The robot's camera looks out through its face, and needs a guard round it. 1,000 a year, indoors, with frequent falls.

Datum: the head's tilt axis (x, sideways); y back, z up.

Camera: board 30 x 25 mm, centred at x = 0, z = 15, front at y = -22.6. On it stands a 16 mm square base to y = -25.6, then a 14 mm barrel to y = -28.9. In front of that a 16 mm lock ring is turned by hand; the guard must not touch it.

Fixing: the guard hangs in a 1.5 mm gap under the head's roof, between z = 38 and 39.5. M2 screws pass down through the gap at x = ±8, y = -8, into threads in the piece below. Another piece starts at y = -4.4.

The guard carries nothing; the camera has its own bracket.

The gap under the roof sets the thickness: 1.5 mm. I use aluminium 5052-H32, laser cut and folded, with the face and its fixing in one piece.

The face lies from y = -28.5 to -27. That is 1.4 mm ahead of the camera's square base and 0.4 mm behind the lock ring. The barrel passes through a 14.8 mm hole, 0.4 mm clear all round, so a knock on the plate does not go straight into the camera.

Above z = 29 the plate leans back 55° as a brow, then levels out into two tabs for the screws. The tabs end at y = -4.8, 0.4 mm short of the next piece. A 0.8 mm slit runs from the camera's hole up through the brow and parts the two tabs.

The face is 26 mm wide, narrower than the board. Side wings bent back 55° cover the board's edges from the front, and a chin bent back 70° covers the bottom. The board's lower corners stay open: the board reaches down to z = 2.5, but the wings start at z = 4 and taper up to about z = 8.6 beside the board's front, and the chin is about 2 mm short of the board at each end. To close them, the wings must start at z = 1 and run back with a straight lower edge, and the chin must widen to x = ±16 within 3 mm of its bend.

CAD program (OpenSCAD, mm):

```openscad
// Face plate. The camera's lens holder passes through it; a slit runs from that hole up under the hood.

$fn = 96;

T = 1.5;
R = T;
GAP = 0.4;
M2_FREE = 2.4;
HOOD_Z = 41;
HOOD_SCREW_X = 8;
VISOR_SCREW_Y = -8;
FACE_Y = -28.5;
FACE_W = 13;
LENS_Z = 15;
CAMERA_NOSE = 14;

inner = FACE_Y + T;
low = -4.5;
high = 29;
lean = 55;
slit = 0.8;
slope = (HOOD_Z - 2 * T - R - high) / cos(lean);
arm = FACE_W - slit / 2;
arm_x = (FACE_W + slit / 2) / 2;
tab_y = inner + R + slope * sin(lean);  // where the tab under the hood begins
corner = 1.5;
eps = 0.01;

function arc(r, angles) = [for (a = angles) [r * sin(a), r * cos(a) - R]];

// A bend along x. It starts at the origin of the inner face, where the wall ends in the direction y,
// and turns toward -z. The children stand on the wall that follows: y onward from the bend, z outward.
module fold(length, angle) {
    steps = 24;
    there = [for (i = [0:steps]) angle * i / steps];
    back = [for (i = [steps:-1:0]) angle * i / steps];
    on = eps * [cos(angle), -sin(angle)];
    rotate([90, 0, 90])
        linear_extrude(length, center = true)
            polygon(concat(
                [[-eps, 0], [-eps, T]],
                arc(R + T, there),
                [arc(R + T, [angle])[0] + on, arc(R, [angle])[0] + on],
                arc(R, back)
            ));
    translate([0, 0, -R])
        rotate([-angle, 0, 0])
            translate([0, 0, R])
                children();
}

// A convex outline that stands on y = 0, with its far corners rounded.
module flap(points) {
    hull() {
        offset(r = corner) offset(delta = -corner) polygon(points);
        intersection() {
            polygon(points);
            translate([-FACE_W, 0]) square([2 * FACE_W, T]);
        }
    }
}

module front() {
    linear_extrude(T)
        difference() {
            translate([-FACE_W, low]) square([2 * FACE_W, high - low]);
            translate([0, LENS_Z]) circle(d = CAMERA_NOSE + 2 * GAP);
            translate([-slit / 2, LENS_Z]) square([slit, high - LENS_Z + eps]);
        }
}

module tab() {
    end = VISOR_SCREW_Y + 3.2 - tab_y;
    linear_extrude(T)
        difference() {
            flap([[arm / 2, 0], [arm / 2, end], [-arm / 2, end], [-arm / 2, 0]]);
            translate([HOOD_SCREW_X - arm_x, VISOR_SCREW_Y - tab_y]) circle(d = M2_FREE);
        }
}

module brow() {
    translate([arm_x, high, 0])
        fold(arm, lean) {
            union() {
                translate([-arm / 2, 0, 0]) cube([arm, slope, T]);
                translate([0, slope, 0]) fold(arm, 90 - lean) tab();
            }
        }
}

module wing() {
    translate([FACE_W, 15.5, 0])
        rotate([0, 0, -90])
            fold(23, lean)
                linear_extrude(T)
                    flap([[11.5, 0], [-11.5, 0], [-9.5, 6.5], [5, 6.5]]);
}

module chin() {
    translate([0, low, 0])
        rotate([0, 0, 180])
            fold(2 * FACE_W, 70)
                linear_extrude(T)
                    flap([[FACE_W, 0], [FACE_W - 0.5, 8], [-FACE_W + 0.5, 8], [-FACE_W, 0]]);
}

translate([0, inner, 0])
    rotate([90, 0, 0])
        union() {
            front();
            for (side = [0, 1])
                mirror([side, 0, 0]) {
                    brow();
                    wing();
                }
            chin();
        }
```
